- Turning top of a drone's outrunner motor: joins magnet ring, shaft and propeller. Up to 6,000 rpm, 3 N m, 117 N of lift.
- Depths in mm below the propeller's seat.
- Magnet ring: 66.8 bore, 70 outside, top face at 3.5; bonded.
- Shaft: 10, a light press; its 13 mm head sits on top of the bell and takes the lift.
- Propeller hub: a 24 mm column on the seat, four M3 screws on an 18 mm circle. Its two M5 blade bolts, 22 mm from the axis, end level with the seat.
- Upper bearing: inner ring 13.8 outside, top at 10, under a wave washer that is 0.5 thick when compressed.
- Fixed parts below: bearing lip, 19 bore, up to 8.5; windings up to 7.5, between radii 22 and 29.
- The windings need cooling air. Rain gets in.
- 360 a year.

Magnets and shaft must run true to each other, so ring spigot and shaft bore are turned in one chucking. 6061 keeps the spinning mass low.

The spigot is 66.76 mm and 2.5 mm deep, which leaves a thin bond line. At 3 N m the bond sees about 0.17 MPa. A 13.5 mm boss runs down to 9.5 mm. It passes inside the bearing lip and presses the wave washer on the inner ring alone. It also gives the shaft 9.5 mm of bore for alignment.

The disc's underside lies at 6 mm, 1.5 mm above the windings. Its top slopes from a flat seat, 28 mm across, to the rim, so it is thickest where the propeller's screws are tapped. The slope also keeps the disc 0.65 mm clear of the blade bolts. Each screw carries 3 N m / (4 × 9 mm) = 83 N.

Eight 12 mm vents sit over the windings, with spokes of 5.6 mm between them. They are milled last, with the threads.

The model, in CadQuery:

```python
"""Motor bell. z counts up from the motor's mounting face; the propeller's seat is at z = 33."""

import math
import cadquery as cq


def sin(degrees):
    return math.sin(math.radians(degrees))


def cos(degrees):
    return math.cos(math.radians(degrees))


def polar(radius, count, start=0):
    return [(radius * cos(start + 360 * k / count), radius * sin(start + 360 * k / count)) for k in range(count)]


MOTOR_D = 70
STATOR_Z = 8
STATOR_D = 62
STACK = 15
AIR_GAP = 0.4
MAGNET_T = 2
RING_BORE = STATOR_D + 2 * (AIR_GAP + MAGNET_T)
SHAFT_D = 10
SEAT_TOP = STATOR_Z + STACK
BELL_UNDER, RING_TOP, BELL_RIM, BELL_TOP, BELL_BOSS_D = 27, 29.5, 30.5, 33, 13.5
BELL_VENTS, BELL_VENT_D = polar(23, 8, 22.5), 12
WAVE_T = 0.5
BELL_BOSS_Z = SEAT_TOP + WAVE_T  # the wave washer lies under the boss and pushes the way that lift does
COLUMN_D = 24
PROP_SCREWS = polar(9, 4, 45)


def about_z(profile):
    points = [(radius, z) for z, radius in profile]
    return cq.Workplane("XZ").polyline(points).close().revolve(360, (0, 0, 0), (0, 1, 0))


BELL_R = RING_BORE / 2 - 0.02
BELL_BELOW = [(BELL_BOSS_Z, BELL_BOSS_D / 2), (BELL_UNDER, BELL_BOSS_D / 2), (BELL_UNDER, BELL_R - 0.3), (BELL_UNDER + 0.3, BELL_R), (RING_TOP, BELL_R), (RING_TOP, MOTOR_D / 2)]
BELL_ABOVE = [(BELL_TOP, COLUMN_D / 2 + 2), (BELL_RIM, MOTOR_D / 2)]

result = (
    about_z(BELL_BELOW + BELL_ABOVE[::-1] + [(BELL_TOP, SHAFT_D / 2), (BELL_BOSS_Z, SHAFT_D / 2)])
    .faces(">Z")
    .workplane(origin=(0, 0, BELL_TOP))
    .pushPoints(BELL_VENTS)
    .hole(BELL_VENT_D)
    .faces(">Z")
    .workplane(origin=(0, 0, BELL_TOP))
    .pushPoints(PROP_SCREWS)
    .hole(3)
)
```
